- The tile's edge rests against this arm while a tile cutter scores it parallel to the arm's edge or at an angle.
- It lies on a flat plate, 3 mm thick, and turns in a 6 mm hole there. That hole is the datum. The plate ends 9 mm from it towards the cut and to the rear.
- Set at zero, its working edge runs parallel to the cut and 18 mm from the datum, on the cut's side. It reaches rearwards.
- An M6 clamp screw with a 12 mm washer stands up from the plate 25 mm from the datum, on the side away from the cut and 15 degrees rearward of square.
- Range to cover: at least 0 to 45 degrees, readable against a pointer on the plate whose tip is 39 mm from the datum, 7 degrees rearward of square.
- The tile's bed is 3.5 mm below the plate's top. Tiles are 6 to 12 mm thick.
- A step rises from the plate 39 mm ahead of the datum.
- Dust and water; 20,000 a year.

The working edge has to meet even a 6 mm tile, whose top is only 2.5 mm above the plate. So a lip 3 mm deep hangs below the edge and ends 0.5 mm above the bed. The edge is 218 mm long, which steadies a large tile.

The arm is die-cast in A380 and used as cast. Peg, lip, clamp slot and degree marks all come from the die, which parts at the underside, and the gate sits at the back of the head, away from the working edge.

The peg is 5.8 mm across and 3 mm long, as deep as the plate. Round it, the head has a 38 mm radius, just inside the step and the pointer. A curved slot, 6.6 mm wide, passes the clamp screw, and its ends stop the arm at -15 and 65 degrees. Thirteen notches mark every 5 degrees on the rim.

The head is 5 mm thick under the clamp. The blade needs less and is 3.5 mm.

The part in CadQuery (millimetres):

```python
"""Angle arm. It turns about the origin, on a peg under its head."""

import math

import cadquery as cq

CORE_DRAFT = 3
M6_HOLE = 6.6
GATE_LAND = 2.4
SWIVEL = (-97, -18)
PEG_D = 5.8
CLAMP_R = 25
CLAMP_ANGLE = 255
INDEX_ANGLE = 263
HEAD_R = 38
HEAD_T = 5
HEAD_FRONT = 14
HORN_Y = -16
SWING = (-15, 65)
BLADE_L, BLADE_W, BLADE_T, BLADE_ROOT, BLADE_POINT, HEEL_ANGLE, LIP_H = 204, 23, 3.5, 60, 26, 196, 3
TICK_W = 0.5
DEGREE_TICKS = 13
DEGREE_SPAN = 60
DRAFT = 2
CHAMFER = 1.5


def polar(r, angle, about=(0, 0)):
    a = math.radians(angle)
    return about[0] + r * math.cos(a), about[1] + r * math.sin(a)


def on_line(p, q, x):
    """The point at x on the line through p and q."""
    return x, p[1] + (q[1] - p[1]) * (x - p[0]) / (q[0] - p[0])


def drafted(*points):
    return cq.Workplane("XY").polyline(points).close().extrude(HEAD_T, taper=DRAFT)


def turned(points, sweep, start):
    """A profile of (radius, height) points, revolved about Z from the start angle."""
    return (
        cq.Workplane("XZ")
        .polyline(points)
        .close()
        .revolve(sweep, (0, 0, 0), (0, 1, 0))
        .rotate((0, 0, 0), (0, 0, 1), start)
    )


edge = -SWIVEL[1]
heel = polar(HEAD_R, HEEL_ANGLE)
root = (-BLADE_ROOT, edge - BLADE_W - 3)
point = (BLADE_POINT - BLADE_L, edge - BLADE_W)
far = 2 * HEAD_R

# round head, with its chamfer, trimmed to the front and the horn
slope = math.radians(DRAFT)
top_r = HEAD_R - HEAD_T * math.tan(slope)
head = turned(
    [
        (0, 0),
        (HEAD_R, 0),
        (top_r + CHAMFER * math.sin(slope), HEAD_T - CHAMFER * math.cos(slope)),
        (top_r - CHAMFER, HEAD_T),
        (0, HEAD_T),
    ],
    360,
    0,
)
trim = drafted((-far, -far), (HEAD_FRONT, -far), (HEAD_FRONT, edge), (-far, edge)).union(
    drafted((-far, -far), (far, -far), (far, HORN_Y), (-far, HORN_Y))
)
head = head.intersect(trim)

# blade, and the neck that widens it towards the heel
blade = drafted(
    (HEAD_FRONT, edge), (-BLADE_L, edge), (-BLADE_L, edge - 6), point, on_line(point, root, HEAD_FRONT)
)
neck = drafted(
    (HEAD_FRONT, edge), (-BLADE_L / 2, edge), on_line(root, heel, -BLADE_L / 2), on_line(root, heel, HEAD_FRONT)
)
arm = blade.union(neck).union(head)

# land for the gate
arm = arm.union(
    cq.Workplane("XY", origin=(0, -HEAD_R, 0)).box(2 * GATE_LAND, 1, GATE_LAND, centered=(True, False, False))
)

# the blade is thinner than the head
arm = arm.cut(
    cq.Workplane("XZ")
    .polyline([(heel[0], HEAD_T), (-BLADE_L, HEAD_T), (-BLADE_L, BLADE_T), (-BLADE_ROOT, BLADE_T)])
    .close()
    .extrude(HEAD_R, both=True)
)

# lip and peg
lip = (
    cq.Workplane("XY")
    .moveTo(-BLADE_L, edge - BLADE_T)
    .rect(BLADE_L + HEAD_FRONT, BLADE_T, centered=False)
    .extrude(-LIP_H, taper=2)
)
peg = cq.Workplane("XY").circle(PEG_D / 2).extrude(-LIP_H, taper=2)
arm = arm.union(lip).union(peg)

# clamp slot, wider at the top, with round ends
start, end = CLAMP_ANGLE - SWING[1], CLAMP_ANGLE - SWING[0]
low = M6_HOLE / 2
high = low + HEAD_T * math.tan(math.radians(CORE_DRAFT))
slot = turned(
    [(CLAMP_R - low, 0), (CLAMP_R + low, 0), (CLAMP_R + high, HEAD_T), (CLAMP_R - high, HEAD_T)],
    end - start,
    start,
)
for angle, first in ((start, start + 180), (end, end)):
    x, y = polar(CLAMP_R, angle)
    slot = slot.union(turned([(0, 0), (low, 0), (high, HEAD_T), (0, HEAD_T)], 180, first).translate((x, y, 0)))
arm = arm.cut(slot)

# a tick every 5 degrees
ticks = (
    cq.Workplane("XY", origin=(0, 0, HEAD_T))
    .polarArray(HEAD_R - 1.5, INDEX_ANGLE, -DEGREE_SPAN, DEGREE_TICKS)
    .rect(4, 2 * TICK_W)
    .extrude(-1.2)
)
arm = arm.cut(ticks)

result = arm
```
